- Turns the second finger of a robot gripper, equal and opposite to the first.
- Its mate sits on the servo's shaft 25.4 mm away and will get the same teeth, so their size is open. The mate's screw holes stand in line with teeth.
- Datum: the servo's raised face, z = 0. The gear turns on a fixed bush, 5.95 mm across, from z = −0.5 to 5.1, under a 7 mm screw head. A recess 10.5 mm wide surrounds the bush's foot.
- A finger plate with an 8 mm central opening lies on the gear at z = 6.0, held by four 2-56 screws on a 16.7 mm circle.
- Under the teeth, 13.5 mm from the gear's axis, a bracket screw's head 4.2 mm across stands up to z = 1.75.
- With the fingers shut, both gears' holes must stand square to the line between centres.
- Swing about 92°. One blocked finger may take the full 1.37 N m.
- 500 a year.

Equal gears at 25.4 mm need a pitch diameter near that figure. With 32 teeth of module 0.8 it is 25.6 mm, so both gears are cut with a profile shift of −0.125 module to close the 0.2 mm. The outside diameter becomes 27.0 mm.

At 1.37 N m the tooth force is 1.37 / 0.0127 = 108 N. On a 4 mm face that bends a tooth with 108 / (4 × 0.8 × 0.36) = 94 MPa, which 6061-T6 carries. The blank is turned and reamed, then hobbed and hard anodised against wear. A 0.05 mm coat grows half its thickness out of each wall and so closes the bore by 0.05 mm, all its play on the bush: the bore is reamed to 6.05 mm to finish at 6.0, and the screw threads are plugged during coating.

A tooth of the mate points at this gear, so a gap must face it. The screw holes are therefore turned by half a tooth, 5.6°, and lie under gaps. Both fingers then close square.

A 9.5 mm hub reaches into the recess and lengthens the bearing to 5.3 mm. A pocket 1 mm deep takes the lower part of the screw head; the rest stands in the finger plate's opening.

The model, in CadQuery:

```python
"""Idler gear. Here z = 0 is the middle of the servo's height; the brief's datum, the raised face, is at z = FIELD = 19.15."""

import math
import cadquery as cq

INCH = 25.4
UNC2 = 0.086 * INCH
PATTERN_R = 16.7 / 2
SERVO_H = 38.3
BOSS_PITCH = INCH  # from the output to the second pattern
FIELD = SERVO_H / 2  # the raised middle of each broad face
RECESS_DEPTH = 0.5
BOSS_FACE = FIELD - RECESS_DEPTH
HUB_D, HUB_FOOT = 9.5, BOSS_FACE + 0.2
HORN_SEAT_D = 7.5
BUSH_D = 6
BUSH_L = 5.6
END_PLAY = 0.1
GEAR_TEETH, MODULE, BACKLASH = 32, 0.8, 0.08
GEAR_SHIFT = (BOSS_PITCH / MODULE - GEAR_TEETH) / 2  # to mesh at the pitch of the servo's bosses
GEAR_D = MODULE * (GEAR_TEETH + 2 + 2 * GEAR_SHIFT)
GEAR_BACK, GEAR_FACE, GEAR_SEAT = FIELD + 2, FIELD + 6, BOSS_FACE + BUSH_L - END_PLAY


def polar(r, angle):
    return r * math.cos(math.radians(angle)), r * math.sin(math.radians(angle))


def ring_of(r, count, start=0):
    return [polar(r, start + 360 * k / count) for k in range(count)]


def gear_outline(z):
    """Involute teeth of 20 degrees, the first on +x."""
    pitch_r = MODULE * GEAR_TEETH / 2
    base_r, root_r, tip_r = pitch_r * math.cos(math.radians(20)), GEAR_D / 2 - 2.25 * MODULE, GEAR_D / 2
    thick = MODULE * (math.pi / 2 + 2 * GEAR_SHIFT * math.tan(math.radians(20))) - BACKLASH
    unroll = lambda r: math.tan(a := math.acos(min(base_r / r, 1))) - a
    half = lambda r: math.degrees(thick / (2 * pitch_r) + unroll(pitch_r) - unroll(r))
    step = 360 / GEAR_TEETH
    s = cq.Workplane("XY", origin=(0, 0, z)).moveTo(*polar(root_r, half(root_r) - step))
    for k in range(GEAR_TEETH):
        at = k * step
        s = (
            s.lineTo(*polar(root_r, at - half(root_r)))
            .lineTo(*polar(base_r, at - half(base_r)))
            .threePointArc(polar(pitch_r, at - half(pitch_r)), polar(tip_r, at - half(tip_r)))
            .lineTo(*polar(tip_r, at + half(tip_r)))
            .threePointArc(polar(pitch_r, at + half(pitch_r)), polar(base_r, at + half(base_r)))
            .lineTo(*polar(root_r, at + half(root_r)))
        )
    return s.close()


IDLER_TURN = 180 / GEAR_TEETH  # the idler's holes lie under gaps, the driver's under teeth

disc = gear_outline(GEAR_BACK).extrude(GEAR_FACE - GEAR_BACK)
hub = cq.Workplane("XY", origin=(0, 0, HUB_FOOT)).circle(HUB_D / 2).extrude(GEAR_BACK - HUB_FOOT)
horn_seat = cq.Workplane("XY", origin=(0, 0, GEAR_SEAT)).circle(HORN_SEAT_D / 2).extrude(GEAR_FACE - GEAR_SEAT)
bore = cq.Workplane("XY", origin=(0, 0, HUB_FOOT)).circle(BUSH_D / 2).extrude(GEAR_SEAT - HUB_FOOT)
screw_holes = (
    cq.Workplane("XY", origin=(0, 0, GEAR_BACK))
    .pushPoints(ring_of(PATTERN_R, 4, IDLER_TURN))
    .circle(UNC2 / 2)
    .extrude(GEAR_FACE - GEAR_BACK)
)

result = disc.union(hub).cut(horn_seat).cut(bore).cut(screw_holes)
```
